- Closes an access opening in the side of a hollow cast robot arm, with cables inside. A fitter should be able to take it out and put it back by hand.
- Opening: 54 × 96 mm, with long sides slightly bowed and corners rounded to 14 mm, milled through a 7 mm wall.
- Round it, on the same centre, lies a flat seat of 67 × 109 mm, sunk slightly into the arm's skin. The cover may stand at most 8 mm above this seat, as other links pass close by.
- Behind the wall, 40 mm are free before the cables.
- Load: its own weight and the arm's swing, about 1.5 g. No pressure.
- Flour dust outside, daily damp wiping, traces of oil.
- 1,500 a year.

With almost no load and a fitter who wants no tools, a rubber plug that holds by its own squeeze is enough. Nitrile stands oil and wiping, and one compression moulding makes flange and plug together.

The flange is 66 × 108 mm and 4 mm thick. It rests 6 mm wide on the seat round the opening, which keeps dust out, and stands only 4 mm above it.

The plug reaches 11 mm in, past the 7 mm wall. At its root it is 0.6 mm larger than the opening on every side, and that squeeze holds it. Its last 2 mm taper to 1 mm under size, so it finds its way in.

The plug is hollow, with a rim about 4.5 mm thick. A solid one would hardly give when pushed in. Draft and a 1.5 mm edge round let it out of the mould.

The flange lies in its sunk seat with only 0.5 mm round it, and its rounded edge gives fingers nothing to pull. So a tongue is moulded onto the top of the flange at one end, 20 mm wide and 3 mm thick, and reaches 12 mm past its edge. There it lies just clear of the arm's skin, and a fingertip can lift it. It stands 7 mm above the seat, within the 8 mm allowed. Its underside slopes into the flange's edge, as a groove there would hold flour, start a tear and catch in the mould.

The part in CadQuery (millimetres):

```python
"""Oval cover."""

import math
import cadquery as cq

DRAFT = math.tan(math.radians(1.5))
OVAL = (66, 108)
TONGUE = (20, 12, 3)  # width, reach past the flange's edge, thickness


def oval(less, level):
    """The cover's outline, drawn in by less, at a level."""
    u, v = OVAL[0] / 2, OVAL[1] / 2
    lean = math.atan2(9, v)  # of the long sides
    tip = u + 2 - less / math.cos(lean)
    corner = u - 7 - less / math.tan((math.pi / 2 + lean) / 2)
    end = v - less
    outline = [(tip, 0), (corner, end), (-corner, end), (-tip, 0), (-corner, -end), (corner, -end), (tip, 0)]
    return (
        cq.Sketch()
        .polygon(outline)
        .vertices("<Y or >Y")
        .fillet(20 - less)
        .reset()
        .vertices("<X or >X")
        .fillet(150 - less)
        .reset()
        .moved(cq.Location(cq.Vector(0, 0, level)))
    )


def lofted(*sections):
    return cq.Workplane("XY").placeSketch(*sections).loft(ruled=True)


def tongue():
    """The cover is pulled out by it. Its underside slopes into the flange's edge, and leaves no groove there."""
    (width, reach, thick), edge = TONGUE, -OVAL[1] / 2
    profile = [(edge + 12, 1.5), (edge + 12, 4 + thick), (edge - reach, 4 + thick), (edge - reach, 4), (edge - 2, 4), (edge + 1, 1.5)]
    return (
        cq.Workplane("YZ")
        .polyline(profile)
        .close()
        .extrude(width / 2, both=True)
        .faces(">Z")
        .edges()
        .fillet(1)
    )


def make_oval_cover():
    flange = lofted(oval(0, 0), oval(DRAFT * 4, 4)).faces(">Z").edges().fillet(1.5)
    plug = lofted(oval(5.4, 0), oval(5.6, -9), oval(7, -11))
    pocket = lofted(oval(10, -11), oval(10 + DRAFT * 11, 0))
    return flange.union(plug).cut(pocket).union(tongue())


result = make_oval_cover()
```
